On a steered wheel drive, a parking brake sits on the outside of a steel cheek. It needs a housing that keeps dust out and carries the shaft's encoder. Axial sizes are from the cheek's face, on the shaft's axis.

- The brake is 128 in diameter; with its screw heads it reaches 63. It gives off up to 30 W.
- The shaft is 12 in diameter where it leaves the housing.
- The encoder's mounting face is at 78, with two M4 screws on a 40 circle. It weighs 0.26 kg and must run true to the shaft.
- The cheek is 180 across. It has four M6 threads on a 163 circle at 45°, and two 8 mm dowels on the same circle at 0° and 180°, standing out 8.
- A lead leaves at the top through an M20 × 1.5 gland, 24 from the cheek.
- Any housing must fit any cheek.
- 20 a year.

Round neighbours on one axis call for a turned part. I take 6061-T6 from the solid: it carries the brake's heat outward and is light at the end of the drive. It is anodised.

The body is 150 mm outside and 138 mm inside, which leaves 5 mm round the brake. It is 70 mm deep inside, 7 mm past the screw heads. The end wall is 8 mm thick, enough for the encoder's M4 threads, and its 26 mm hole clears the shaft. The 6 mm side wall gives the gland four turns of thread. The gland's collar can't keep dust out: it is flat and 24 mm across, the wall is round, and at the collar's sides the gap is 75 − √(75² − 12²) = 1 mm. So the gland goes in with thread sealant on all four turns, which closes the thread behind that gap.

The flange is 176 mm across and 8 mm thick, inside the cheek's edge. One dowel fits a round 8 mm hole and places the can. The other sits in a slot 9 mm long and 8 mm wide, along the radius, and only stops it turning. Small errors in the dowels' spacing therefore do not matter, and cans can be swapped.

The part in FreeCAD (millimetres):

```python
"""Brake can. z runs outward along the shaft from the cheek's face; +y, named BACK here, is up when the can is fitted."""

import math
import FreeCAD as App
import Part
from FreeCAD import Vector

BACK = Vector(0, 1, 0)
UP = Vector(0, 0, 1)


def sin(degrees):
    return math.sin(math.radians(degrees))


def cos(degrees):
    return math.cos(math.radians(degrees))


def circle_of(diameter, angles, z=0):
    return [Vector(diameter / 2 * cos(a), diameter / 2 * sin(a), z) for a in angles]


CAN_D, CAN_FLANGE_D, CAN_FLANGE_T, CAN_PCD, CAN_ANGLES = 150, 176, 8, 163, (45, 135, 225, 315)
GLAND, BRAKE_CAN_L = Vector(0, CAN_D / 2, 24), 78
ENCODER_PCD = 40
CAN_DOWELS, SLOT_PLAY = (0, 180), 1  # a dowel that only clocks a piece stands in a radial slot with this play
CLEAR = {3: 3.4, 4: 4.5, 5: 5.5, 6: 6.6, 8: 9, 10: 11, 12: 13.5}


def drill(points, d, depth, start=0, way=UP):
    """Holes down the screws' axes, from start to depth under their heads."""
    return [Part.makeCylinder(d / 2, depth - start, p - way * depth, way) for p in points]


def turn(points):
    """Revolves a half section of (radius, z) about z."""
    corners = [Vector(r, 0, z) for r, z in points]
    half = Part.Face(Part.makePolygon(corners + corners[:1]))
    return half.revolve(Vector(0, 0, 0), UP, 360)


def dowel_slot(pcd, angle, d, z0, z1):
    """As wide as its dowel, and longer along the radius."""
    r, x = d / 2, SLOT_PLAY / 2
    slot = Part.Wire([
        Part.LineSegment(Vector(-x, -r, 0), Vector(x, -r, 0)).toShape(),
        Part.Arc(Vector(x, -r, 0), Vector(x + r, 0, 0), Vector(x, r, 0)).toShape(),
        Part.LineSegment(Vector(x, r, 0), Vector(-x, r, 0)).toShape(),
        Part.Arc(Vector(-x, r, 0), Vector(-x - r, 0, 0), Vector(-x, -r, 0)).toShape(),
    ])
    tool = Part.Face(slot).extrude(Vector(0, 0, z1 - z0))
    tool.Placement = App.Placement(circle_of(pcd, [angle], z0)[0], App.Rotation(UP, angle))
    return tool


def can_flange_holes():
    """One dowel places the can and the other only clocks it, so any can goes on any cheek."""
    holes = drill(circle_of(CAN_PCD, CAN_ANGLES, CAN_FLANGE_T), CLEAR[6], CAN_FLANGE_T)
    holes += drill(circle_of(CAN_PCD, CAN_DOWELS[:1], CAN_FLANGE_T), 8, CAN_FLANGE_T)
    holes.append(dowel_slot(CAN_PCD, CAN_DOWELS[1], 8, 0, CAN_FLANGE_T))
    return holes


lead = 0.8
flange_r, can_r, inner_r, bore_r = CAN_FLANGE_D / 2, CAN_D / 2, (CAN_D - 12) / 2, 26 / 2
ceiling = BRAKE_CAN_L - 8

can = turn([
    # outside, from z = 0 up
    (flange_r - lead, 0),
    (flange_r, lead),
    (flange_r, CAN_FLANGE_T - lead),
    (flange_r - lead, CAN_FLANGE_T),
    (can_r, CAN_FLANGE_T),
    (can_r, BRAKE_CAN_L - lead),
    (can_r - lead, BRAKE_CAN_L),
    # bore, back down
    (bore_r + lead, BRAKE_CAN_L),
    (bore_r, BRAKE_CAN_L - lead),
    (bore_r, ceiling + lead),
    (bore_r + lead, ceiling),
    (inner_r, ceiling),
    (inner_r, lead),
    (inner_r + lead, 0),
])

holes = can_flange_holes()
holes += drill(circle_of(ENCODER_PCD, (0, 180), BRAKE_CAN_L), 4, 8)
holes += drill([GLAND], 20, 10, -1, BACK)  # the gland goes in with thread sealant: its flat collar doesn't seal on the round wall

result = can.cut(holes)
Part.show(result)
```
